A servo turns a small robot arm about its vertical axis through one pair of spur gears. You design the gear on the servo.

It meshes with a gear of 48 teeth, module 1, 20° pressure angle, 8 mm wide, whose axis is 40 mm away. The servo's output is a flat disc 22 mm across, level with one side of that gear. The disc has a pilot 8 mm in diameter and 2 mm high, and four M3 threads, 3.5 deep, on a radius of 8 mm. On the gear's other side, a fixed plate lies 3 mm beyond the teeth.

The arm's axis takes 3 N m in lasting use and 4 N m at peak, swinging slowly through half a turn. Play at the hand should be small. Light grease, some dust, three pieces a year.

From the centre distance, the tooth count follows: 2 × 40 / 1 − 48 = 32. The pinion is turned from C45 and hobbed, 8 mm wide like its mate, with 0.06 mm taken off the tooth thickness to keep play low.

At 4 N m the teeth carry 4 / 0.024 = 167 N. With a form factor of 0.36, bending is 167 / (8 × 1 × 0.36) = 58 MPa, easy for this steel.

There is no hub. The gear's flat side lies on the servo's disc, its 8.05 mm bore sits on the pilot, and four 3.4 mm holes on the 8 mm radius take M3 screws. They go right through the gear, so their heads lie on the free side. Button heads are 1.65 mm high and leave 1.35 mm to the fixed plate.

The model, in FreeCAD:

```python
"""Arm pinion."""

import math
import FreeCAD as App
import Part
from FreeCAD import Vector

HORN_SCREW_R = 8
HORN_PILOT_D = 8
ARM_MODULE, ARM_PINION_TEETH, ARM_GEAR_W = 1, 32, 8
CLEAR = {2.2: 2.6, 2.9: 3.4, 3: 3.4, 4: 4.5, 5: 5.5}  # clearance hole of each screw


def polar(r, angle):
    return Vector(r * math.cos(math.radians(angle)), r * math.sin(math.radians(angle)), 0)


def circle_of(r, count, start=0):
    return [polar(r, start + 360 * k / count) for k in range(count)]


def gear(module, teeth, backlash, addendum=1.0, shift=0):
    """An involute gear of 20 degrees, with a tooth on +x; a shift in mm lifts its roots and thickens its teeth."""
    pitch = module * teeth / 2
    base, tip, root = pitch * math.cos(math.radians(20)), pitch + addendum * module, pitch - 1.25 * module + shift

    def involute(r):
        a = math.acos(min(1, base / r))
        return math.tan(a) - a

    def half(r):
        thickness = math.pi * module / 2 - backlash + 2 * shift * math.tan(math.radians(20))
        return math.degrees(thickness / (2 * pitch) + involute(pitch) - involute(r))

    low = max(base, root + 0.38 * module)
    foot, flank = min(half(low) + math.degrees(0.22 * module / root), 165 / teeth), (low, (low + tip) / 2, tip)
    edges = []
    for a in (360 * k / teeth for k in range(teeth)):
        edges += [Part.LineSegment(polar(root, a - foot), polar(low, a - half(low))).toShape(),
                  Part.Arc(*(polar(r, a - half(r)) for r in flank)).toShape(),
                  Part.Arc(*(polar(tip, a + s * half(tip)) for s in (-1, 0, 1))).toShape(),
                  Part.Arc(*(polar(r, a + half(r)) for r in flank[::-1])).toShape(),
                  Part.LineSegment(polar(low, a + half(low)), polar(root, a + foot)).toShape(),
                  Part.LineSegment(polar(root, a + foot), polar(root, a + 360 / teeth - foot)).toShape()]
    return Part.Face(Part.Wire(edges))


pinion = gear(ARM_MODULE, ARM_PINION_TEETH, 0.06).extrude(Vector(0, 0, ARM_GEAR_W))

# bore, chamfered at both ends
pinion = pinion.cut(Part.makeCylinder((HORN_PILOT_D + 0.05) / 2, ARM_GEAR_W))
rims = [e for e in pinion.Edges if math.hypot(e.CenterOfMass.x, e.CenterOfMass.y) < 0.01]
pinion = pinion.makeChamfer(0.4, rims)

# horn screw holes
for place in circle_of(HORN_SCREW_R, 4, 45):
    pinion = pinion.cut(Part.makeCylinder(CLEAR[3] / 2, ARM_GEAR_W, place))

result = pinion
Part.show(result)
```
